- Job: the middle of a micro servo's body. It surrounds the motor and carries its heat, about 2.4 W, to the air.
- Datum: middle of the lower face, z up.
- Motor: 10 mm round can with flats 8 mm apart in x, axis at x = 5.5, bonded along its length.
- Potentiometer: 9.6 mm round with the same flats, axis at x = -5.5. Both enter from below.
- A moulded cap closes z = 0; a gear deck sits at z = 11.5. The deck's end lips reach 0.8 mm down, between x = 9.65 and 10.55 each way, 6.1 mm wide.
- Four 1.2 mm screws pass right through at x = ±9.75, y = ±4.55.
- Three soft lead cores are squeezed against the lower face at the -x end.
- The body drops through a 23 × 13 mm cut-out.
- Must show a lasting blue. 50,000 a year.

The heat calls for metal, and the motor wants a parallel bore along its whole length. An extruded 6063 section gives both without draft, and it anodises blue. It is sawn and faced to 11.5 mm.

The outside is 22.4 × 12.5 mm, which leaves at least 0.25 mm a side in the cut-out. The bore follows the motor's section at both ends with a 0.15 mm gap. That absorbs the scatter of an extrusion and holds heat-conducting adhesive. The side walls are 1.1 mm thick.

The screw holes are drilled at 1.35 mm. They leave 0.40 mm of metal to the bore, and 0.2 mm less at the chamfered lower edge.

A milled step of 21.2 × 6.2 mm, 1.0 mm deep, takes the deck's lips with 0.05 mm a side and 0.2 mm below them. Both lower edges have 0.2 mm chamfers, so they do not cut the lead; the inner one also guides the motor in.

The part in FreeCAD (millimetres):

```python
"""Middle case. Origin: the middle of the lower face."""

import math

import FreeCAD as App
import Part
from FreeCAD import Vector

LENGTH = 22.4
WIDTH = 12.5
CASE_H = 11.5
LEAD_IN = 0.2
CENTRES = 5.5
MOTOR_X = CENTRES
SCREW_X = 9.75
SCREW_Y = 4.55
SCREW_CLEAR = 1.35
CORNERS = [(x * SCREW_X, y * SCREW_Y) for x, y in ((1, 1), (-1, 1), (-1, -1), (1, -1))]
MOTOR_D = 10
MOTOR_FLATS = 8
CASE_R = 0.6
MOTOR_GAP = 0.15  # outlasts the extrusion's scatter, and is filled with heat-conducting adhesive
BORE_R, BORE_X, BORE_CORNER = MOTOR_D / 2 + MOTOR_GAP, MOTOR_X + MOTOR_FLATS / 2 + MOTOR_GAP, 1.0
STEP_L, STEP_W, STEP_R, STEP_DEPTH = 21.2, 6.2, 1.1, 1.0


def rounded_box(length, width, height, radius, z=0.0):
    """A box centred on the Z axis, with its upright edges rounded."""
    box = Part.makeBox(length, width, height, Vector(-length / 2, -width / 2, z))
    upright = [e for e in box.Edges if abs(e.Vertexes[0].Z - e.Vertexes[-1].Z) > height / 2]
    return box.makeFillet(radius, upright)


def bore():
    """The middle case's bore: the motor's section at each end."""
    # Centre of the corner's arc, which touches both the flat and the motor's round
    corner_x = BORE_X - BORE_CORNER
    corner_y = math.sqrt((BORE_R - BORE_CORNER) ** 2 - (corner_x - CENTRES) ** 2)
    angle = math.atan2(corner_y, corner_x - CENTRES)
    middle = (angle + math.pi / 2) / 2

    side = Vector(CENTRES, BORE_R, 0)
    side_mid = Vector(CENTRES + BORE_R * math.cos(middle), BORE_R * math.sin(middle), 0)
    touch = Vector(CENTRES + BORE_R * math.cos(angle), BORE_R * math.sin(angle), 0)
    corner_mid = Vector(
        corner_x + BORE_CORNER * math.cos(angle / 2), corner_y + BORE_CORNER * math.sin(angle / 2), 0
    )
    flat = Vector(BORE_X, corner_y, 0)

    # Counterclockwise, each quarter followed by the straight line to the next
    edges = []
    for sx, sy in ((1, 1), (-1, 1), (-1, -1), (1, -1)):
        a, b, c, d, e = [Vector(sx * p.x, sy * p.y, 0) for p in (side, side_mid, touch, corner_mid, flat)]
        if sx == sy:
            edges += [Part.Arc(e, d, c), Part.Arc(c, b, a), Part.LineSegment(a, Vector(-a.x, a.y, 0))]
        else:
            edges += [Part.Arc(a, b, c), Part.Arc(c, d, e), Part.LineSegment(e, Vector(e.x, -e.y, 0))]
    return Part.Face(Part.Wire([edge.toShape() for edge in edges]))


case = rounded_box(LENGTH, WIDTH, CASE_H, CASE_R)
case = case.cut(bore().extrude(Vector(0, 0, CASE_H)))

# Both edges that the lead passes are broken, the inner one also as the motor's lead-in; steps for the deck's lips, screw holes
case = case.makeChamfer(LEAD_IN, [e for e in case.Edges if e.CenterOfMass.z < 1e-4])
case = case.cut(rounded_box(STEP_L, STEP_W, STEP_DEPTH, STEP_R, CASE_H - STEP_DEPTH))
for x, y in CORNERS:
    case = case.cut(Part.makeCylinder(SCREW_CLEAR / 2, CASE_H, Vector(x, y, 0)))

result = case
Part.show(result)
```
